A 95 kg indoor robot needs one structural member that joins its castors and drives. Measured from the floor midway between the drive wheels, with y rearward, four castors 84 mm high sit at x ±140, y ±161. Each trails by 20 mm and has M5 screws on a 48 mm square; together they carry 490 N. Two motors lie across the middle within 90 mm fore and aft and swing down to 40 mm above the floor. Gear cases and wheels fill the space outside x ±110, and the wheels drop out downward. Their pivot brackets stand at x ±143, y −122, each on two M6 screws at ±11 and two 5 mm dowels at ±23, and hang down behind y −112. A bridge over the motors takes M6 at x ±77 and ±103, y ±132. Electrics, battery and charging contacts screw on too, as do the four brackets of the white outer shell. A welded steel skirt, 452 x 526 mm inside, surrounds it. Keep 25 mm of ground clearance; 200 a year.

The castors' mounting faces are 84 mm up, but the motors come down to 40, so a flat plate would hit them. I fold a bay into one sheet with four bends. The castor decks have their top at 90 mm and the bay's floor at 38, which leaves 32 mm below. The bay is 188 mm long inside.

S235 welds to the skirt. At 6 mm thick it gives an M6 thread one diameter of engagement, so no nuts are needed underneath. Strength is no issue: a castor pair's 245 N, up to 49 mm from the bridge's screws, makes 12 N m across some 450 mm of plate, under 5 MPa.

The bay's floor is only 212 mm wide, so the wheels drop out beside it. The front deck is cut back to y −113 there, so the brackets hang past its edge. Their four dowel holes are reamed to 5.05 in one set-up, which keeps the wheels parallel. The outline stays 0.2 mm inside the skirt for welding.

CAD program (build123d, mm):

```python
"""Chassis plate."""

import math
from functools import cache
from build123d import *

CLEAR = {3: 3.4, 4: 4.5, 5: 5.5, 6: 6.6, 8: 9.0}
BASE_END, BASE_HALF, BASE_BOW, BASE_CORNER = 268, 231, 295, 85  # the tail mirrors the nose
GROUND_CLEARANCE = 32
SKIRT_INSET, SKIRT_T = 3, 2
CHASSIS_T = 6
BAY_HALF = 94  # the sunken bay for the drives
SEAM_GAP = 0.2
CASTOR_X, CASTOR_Y, CASTOR_H = 140, 161, 84  # as far out as they can swivel inside the skirt
CASTOR_HOLES = 48
CHASSIS_Z = CASTOR_H + CHASSIS_T
WHEEL_WELL = (106, 46)  # from this x outward, up to this z: a wheel slides off its shaft and drops out
WELL_FRONT_Y = -113  # the clevises hang past this edge of the front deck
BRIDGE_SCREWS = [(kx * x, ky * 132) for kx in (1, -1) for ky in (1, -1) for x in (77, 103)]
SHELL_BRACKET_ANGLE, SHELL_BRACKET_INSET, SHELL_BRACKET_HOLE = 41, 1.65, 16  # on the bow; the hole from the back
CHARGE_FACE_Y = 258
CHARGE_BOLT_BACK = 10  # behind the block's face
CHARGE_BOLTS = [(x, CHARGE_FACE_Y - CHARGE_BOLT_BACK) for x in (-12, 12)]
CHARGE_HOLE_AT, CHARGE_HOLE = (0, 127), 25
PIVOT_Y = -94
ARM_IN = 126
ARM_T = 34
CLEVIS_ROW = 28
CLEVIS_SCREW_X = 11
CLEVIS_DOWEL_X = 23
CLEVIS_SLIP = 5.05
ARM_MID = ARM_IN + ARM_T / 2
SCANNER_Y = -182
SCANNER_FEET = [(x, SCANNER_Y + k * 58) for k in (1, -1) for x in (-30, 30)]
LOW_SCANNER_EARS = 68
LOW_SCANNER_AT = [(0, -190, 180)]
LOW_SCANNER_HOLE = 50
BATTERY_Y = 177
BAR_SCREW_X = 137
BATTERY_SCREWS = [(k * BAR_SCREW_X, BATTERY_Y + y) for k in (1, -1) for y in (-12, 12)]
DRIVER_EARS = 92
DRIVER_AT = [(98, -175, 0), (-98, -175, 0)]


def polar(r, degrees):
    return r * math.cos(math.radians(degrees)), r * math.sin(math.radians(degrees))


def ears(places, apart):
    """The two screws of each bought box."""
    return [(x + k * polar(apart / 2, turn)[0], y + k * polar(apart / 2, turn)[1]) for x, y, turn in places for k in (1, -1)]


def plan(inset, z=0):
    """The outline of the base, set in from the white shell's waist."""
    r, half = BASE_BOW - inset, BASE_HALF - inset
    y = BASE_END - BASE_BOW + math.sqrt(r * r - half * half)
    with BuildSketch(Plane.XY.offset(z)) as outline:
        with BuildLine():
            for k in (1, -1):
                ThreePointArc((k * half, k * y), (0, k * (BASE_END - inset)), (-k * half, k * y))
                Line((k * half, -k * y), (k * half, k * y))
        make_face()
        fillet(outline.vertices(), BASE_CORNER - inset)
    return outline.sketch


def beside(points, t):
    """The polyline that runs t to the left of the given one."""
    ways = [(Vector(b) - Vector(a)).normalized() for a, b in zip(points, points[1:])]
    lefts = [Vector(-w.Y, w.X) for w in (ways[0], *ways, ways[-1])]
    return [tuple(Vector(p) + (a + b) * (t / (1 + a.dot(b))))[:2] for p, a, b in zip(points, lefts, lefts[1:])]


def bent(points, t, r, plane=Plane.XY):
    """Section of bent sheet: one face runs through the points, the metal lies to their left, r is the inside radius."""
    other = beside(points, t)
    with BuildSketch(plane) as section:
        Polygon(*points, *other[::-1], align=None)
        for a, b, c, o in zip(points, points[1:], points[2:], other[1:]):
            to_left = (Vector(b) - Vector(a)).cross(Vector(c) - Vector(b)).Z > 0
            for corner, radius in ((b, r + t * to_left), (o, r + t * (not to_left))):
                fillet(section.vertices().sort_by_distance(corner)[0], radius)
    return section.sketch


def block(x, y, z, mode=Mode.ADD):
    """A box between the limits given for each axis."""
    with Locations((min(x), min(y), min(z))):
        Box(abs(x[1] - x[0]), abs(y[1] - y[0]), abs(z[1] - z[0]), align=Align.MIN, mode=mode)


def on_bow(kx, ky, inset):
    """A place on the chassis plate at the bow, its Y pointing out of the robot."""
    return Pos(0, ky * (BASE_END - BASE_BOW), CHASSIS_Z) * Rot(0, 0, 90 - 90 * ky - kx * ky * SHELL_BRACKET_ANGLE) * Pos(0, BASE_BOW - inset)


CORNERS = [(1, -1), (-1, -1), (1, 1), (-1, 1)]
CASTORS = [(kx * CASTOR_X, ky * CASTOR_Y) for kx, ky in CORNERS]
CASTOR_SCREWS = [(x + kx * CASTOR_HOLES / 2, y + ky * CASTOR_HOLES / 2) for x, y in CASTORS for kx, ky in CORNERS]
SHELL_SCREWS = [tuple(on_bow(*corner, SHELL_BRACKET_INSET + SHELL_BRACKET_HOLE).position)[:2] for corner in CORNERS]
CLEVIS_BOLTS, CLEVIS_DOWELS = ([(k * ARM_MID + side * x, PIVOT_Y - CLEVIS_ROW) for k in (1, -1) for side in (1, -1)] for x in (CLEVIS_SCREW_X, CLEVIS_DOWEL_X))


@cache
def make_chassis_plate():
    """One plate: two castor decks with the drives' bay folded down between them."""
    floor = GROUND_CLEARANCE + CHASSIS_T
    with BuildPart() as plate:
        top = [(BASE_END, CHASSIS_Z), (BAY_HALF, CHASSIS_Z), (BAY_HALF, floor), (-BAY_HALF, floor), (-BAY_HALF, CHASSIS_Z), (-BASE_END, CHASSIS_Z)]
        extrude(bent(top, CHASSIS_T, CHASSIS_T, Plane.YZ), amount=BASE_HALF, both=True)
        extrude(plan(SKIRT_INSET + SKIRT_T + SEAM_GAP), amount=CHASSIS_Z, mode=Mode.INTERSECT)
        for k in (1, -1):
            block((k * WHEEL_WELL[0], k * BASE_HALF), (-BASE_END, BASE_END), (0, WHEEL_WELL[1]), Mode.SUBTRACT)
            block((k * WHEEL_WELL[0], k * BASE_HALF), (WELL_FRONT_Y, 0), (0, CHASSIS_Z), Mode.SUBTRACT)
        with BuildSketch():
            with Locations(CHARGE_HOLE_AT):
                Circle(CHARGE_HOLE / 2)
            with Locations(LOW_SCANNER_AT[0][:2]):
                Circle(LOW_SCANNER_HOLE / 2)
            with Locations(*CHARGE_BOLTS):
                Circle(CLEAR[5] / 2)
            for d, places in ((6, BRIDGE_SCREWS + CLEVIS_BOLTS), (5, CASTOR_SCREWS + SHELL_SCREWS + BATTERY_SCREWS + SCANNER_FEET),
                              (4, ears(DRIVER_AT, DRIVER_EARS) + ears(LOW_SCANNER_AT, LOW_SCANNER_EARS)), (CLEVIS_SLIP, CLEVIS_DOWELS)):
                with Locations(*places):
                    Circle(d / 2)
        extrude(amount=CHASSIS_Z, mode=Mode.SUBTRACT)
    return plate.part


result = make_chassis_plate()
```
